- Purpose: carry the torque of a sealed gearmotor unit through the chassis wall of a pool robot to a ring gear in its wheel.
- Datum: outer face of the plain bush in the wall, outboard positive. The bush has a 14.24 mm bore and is 7.5 mm long.
- Output shaft: 7.5 mm, with a flat 2.5 mm from its axis along the last 10 mm. It ends at −8.5 mm and has an M3 thread in its end.
- The sealed unit's boss ends at −19 mm.
- Ring gear: 96 internal teeth, module 1.5, 20°, +1 to +9 mm, axis 54 mm away. The wheel's web starts at +9.5 mm.
- It must come off from outboard, so that the sealed unit can be lifted out.
- 0.45 N m at 86 rpm; 1 N m in a jam.
- Pool water and fine grit. 60,000 a year.

A distance of 54 mm to a 96-tooth ring leaves 24 teeth at module 1.5. In a jam the tooth force is 1 N m / 18 mm = 55 N. On a 7 mm face that gives about 16 MPa at the root, which moulded acetal carries, and it needs no grease in water.

The shaft stops short of the wall, so the part is a gear with a long hub. The hub runs in the bush at 13.8 to 14 mm, then goes on over the shaft and ends 0.5 mm from the sealed unit. Its D bore covers the full 10 mm of flat and is parallel all along: 7.56 mm, with its flat 2.53 mm from the axis, so that it slides on and off by hand. Half the flat's width is 2.8 mm. Bearing evenly along its length, it sees an edge pressure of 3 × 1000 N mm / (2.8² × 10 mm³), or near 38 MPa, in a jam; acetal yields at some 65 MPa. A draft of 0.6° would leave 0.1 mm free at the flat's mouth end. With the pressure fading to nothing there, the peak would double to about 77 MPa. Acetal slips off so short a core pin without draft.

An 8 mm well from outboard leads down to a 2.5 mm floor, through which an M3 screw clamps the pinion to the shaft's end. With the wheel off and the screw out, the pinion pulls off outboard. A recess leaves a 2.5 mm web and an even rim.

CAD program (build123d, mm):

```python
"""Pinion. A D bore takes the output shaft, and a screw from outboard holds it on.

z points outboard from the gear's inboard face, which lies 1 mm outboard of the bush's outer face.
TRACK_Y (that same gear face) and SHAFT_END count from the robot's middle plane.
"""

from math import acos, cos, degrees, pi, radians, sin, tan
from build123d import *

WALL = 2.5
DRAFT, DEEP_DRAFT = 1, 0.6  # degrees: bosses and ribs; deep walls
TRACK_Y = 143
MODULE = 1.5
GEAR_W = 8
PINION_W = 7
PINION_TEETH = 24
JOURNAL_D = 14
JOURNAL_L = 8.7


def polar(r, angle, x=0, y=0):
    return x + r * cos(radians(angle)), y + r * sin(radians(angle))


END_D = 7.5
SHAFT_END = 133.5
SHAFT_FLAT = 2.5
FLAT_L = 10


def slope(angle):
    return tan(radians(angle))


def cut(*solids):
    add(list(solids), mode=Mode.SUBTRACT)


def turned(*outline):
    """A solid of revolution about z from (r, z) corners."""
    return Solid.revolve(Face(Wire.make_polygon([(r, 0, z) for r, z in outline])), 360, Axis.Z)


def post(d, root, tip, x=0, y=0, draft=DRAFT):
    """A round boss or core pin along z, d across at its tip."""
    return Pos(x, y) * turned((0, root), (d / 2 + abs(tip - root) * slope(draft), root), (d / 2, tip), (0, tip))


def rod(d, z0, z1, x=0, y=0):
    return post(d, z0, z1, x, y, draft=0)


def outline(*corners, plane=Plane.XY):
    """A closed wire through (u, v) corners; (u, v, r) is rounded by r, and (u, v, "arc") is a point on the arc between its neighbours."""
    points, path, edges = [Vector(*c[:2]) for c in corners], [], []
    for k, corner in enumerate(corners):
        here, word = points[k], corner[2] if len(corner) > 2 else 0
        if word and word != "arc":
            a, b = (points[k - 1] - here).normalized(), (points[(k + 1) % len(points)] - here).normalized()
            half = acos(a.dot(b)) / 2
            path += [(here + a * (word / tan(half)), 0), (here + (a + b).normalized() * (word / sin(half) - word), "arc"), (here + b * (word / tan(half)), 0)]
        else:
            path.append((here, word))
    for k, (here, word) in enumerate(path):
        after, next_word = path[(k + 1) % len(path)]
        if word:
            edges.append(Edge.make_three_point_arc(path[k - 1][0], here, after))
        elif not next_word:
            edges.append(Edge.make_line(here, after))
    return plane * Wire(edges)


def across(corners, y0, y1):
    """An (x, z) outline drawn from y0 to y1."""
    return Solid.extrude(Face(outline(*corners, plane=Plane.XZ.offset(-y0))), (0, y1 - y0, 0))


def with_flat(d, flat, root, tip, draft=0):
    """A shaft or its bore, with a flat toward +x at that distance from the axis."""
    return post(d, root, tip, draft=draft) - across([(flat + abs(tip - root) * slope(draft), root), (d, root), (d, tip), (flat, tip)], -d, d)


def involute(teeth, addendum, dedendum, thinning):
    """The outline of a 20 degree spur gear with a tooth on +x."""
    pitch = MODULE * teeth / 2
    base, low, high = pitch * cos(radians(20)), pitch - dedendum * MODULE, pitch + addendum * MODULE
    unroll = lambda r: tan(a := acos(min(base / r, 1))) - a
    half = lambda r: degrees((pi * MODULE / 2 - thinning) / (2 * pitch) + unroll(pitch) - unroll(r))
    start = max(base, low)
    flank = [(low, ())] * (low < base) + [(start, ()), ((start + high) / 2, ("arc",)), (high, ())]
    tooth = [(r, -half(r), word) for r, word in flank] + [(r, half(r), word) for r, word in flank[::-1]]
    return outline(*((*polar(r, a + 360 * k / teeth), *word) for k in range(teeth) for r, a, word in tooth))


def spur_wheel(teeth):
    """Rim, web and journal of the pinion."""
    root = MODULE * (teeth / 2 - 1.25)
    with BuildPart() as gear:
        with BuildSketch():
            add(Face(involute(teeth, 1, 1.25, 0)))
        extrude(amount=PINION_W)
        cut(turned((JOURNAL_D / 2, WALL), (root - 2.4, WALL), (root - 2.2, GEAR_W), (JOURNAL_D / 2 - 0.2, GEAR_W)))
        add(post(JOURNAL_D - 0.2, 0, -JOURNAL_L, draft=DEEP_DRAFT))
    return gear.part


end = SHAFT_END - TRACK_Y
with BuildPart() as pinion:
    add(spur_wheel(PINION_TEETH))
    add(post(JOURNAL_D - 0.7, -JOURNAL_L, end - FLAT_L))
    # The D bore has no draft, so that it bears along the whole flat
    cut(with_flat(END_D + 0.06, SHAFT_FLAT + 0.03, end - FLAT_L, end), rod(3.4, end, end + 3), post(8, GEAR_W, end + WALL, draft=DEEP_DRAFT))

result = pinion.part
```
